A satellite antenna stands above one arm of a spraying drone, clear of the power leads. Design the foot that joins its mast to the arm.

- The arm is a level carbon tube, 35 mm in diameter. Its axis is the datum.
- The mast is an upright 6 mm rod. Its lower end stands 22 mm above the axis, and it is bonded in.
- The antenna weighs 45 g; its middle is 156 mm above the axis.
- A knock of 5 N at the antenna must not turn the foot on the tube.
- Along the tube there is 100 mm of room. An 8 mm hose passes below, its centre 41 mm under the axis.
- The tube may not be drilled. The foot is slid on from the tube's end, and set upright by eye.
- Spray mist and sun. One per drone, 120 a year.

Since the tube may not be drilled, the foot grips it by friction. It is a collar with a socket on top, printed in PA12: the two bores cross, and 120 a year don't pay for a mould.

The collar is 16 mm long with a 3 mm wall. A 1.5 mm slit below runs between two lugs, which an M3 bolt draws together. The knock gives 5 N x 156 mm = 0.78 N m. A bolt force of 300 N holds roughly 0.2 x 2 x 300 N x 17.5 mm = 2.1 N m. The lugs end 31 mm under the axis, 6 mm above the hose.

The socket takes 18 mm of the mast, three diameters, in a 6.3 mm bore that leaves room for adhesive. Its outside tapers from 16 to 13 mm, thickest at the foot where the bending is greatest.

The part in build123d (millimetres):

```python
"""Mast foot."""

from build123d import *

TUBE_D = 35
CLEAR = {3: 3.4, 4: 4.5, 5: 5.5, 6: 6.6}  # clearance holes
GLUE_GAP = 0.3  # on the diameter, in printed seats
MAST_D = 6
MAST_FOOT = 22
LUG_T = 14
CUT = Mode.SUBTRACT
ALONG_X, ALONG_Y = Plane.YZ, Plane.ZX  # sketches in (y, z) and in (z, x)


def barrel(d, start, end, spots=((0, 0),), plane=Plane.XY, mode=Mode.ADD):
    """Round bosses from start to end along the plane's normal."""
    with BuildSketch(plane.offset(start)) as sketch:
        with Locations(*spots):
            Circle(d / 2)
    extrude(sketch.sketch, amount=end - start, mode=mode)


def hole(d, start, end, spots=((0, 0),), plane=Plane.XY):
    barrel(d, start, end, spots, plane, CUT)


def slab(w, h, start, end, spots=((0, 0),), r=0, plane=Plane.XY, mode=Mode.ADD):
    """Rectangular bosses with corners of radius r."""
    with BuildSketch(plane.offset(start)) as sketch:
        with Locations(*spots):
            if 2 * r == min(w, h):
                SlotOverall(max(w, h), min(w, h), rotation=90 * (h > w))
            elif r:
                RectangleRounded(w, h, r)
            else:
                Rectangle(w, h)
    extrude(sketch.sketch, amount=end - start, mode=mode)


def turned(profile, plane=Plane.XY, mode=Mode.ADD):
    """A profile of (diameter, height) points, revolved about the plane's normal."""
    with BuildSketch(Plane(plane.origin, plane.x_dir, -plane.y_dir)) as sketch:
        with BuildLine():
            Polyline(*[(d / 2, z) for d, z in profile], close=True)
        make_face()
    revolve(sketch.sketch, Axis(plane.origin, plane.z_dir), mode=mode)


with BuildPart() as foot:
    barrel(TUBE_D + 6, -8, 8, plane=ALONG_X)
    slab(LUG_T, 14, -8, 8, [(0, -24)], r=2, plane=ALONG_X)
    turned([(0, 18), (16, 18), (16, 28), (13, 40), (0, 40)])
    hole(TUBE_D, -10, 10, plane=ALONG_X)
    slab(1.5, 20, -8, 8, [(0, -24)], plane=ALONG_X, mode=CUT)
    hole(CLEAR[3], -8, 8, [(-26, 0)], ALONG_Y)
    hole(MAST_D + GLUE_GAP, MAST_FOOT, 40)

result = foot.part
```
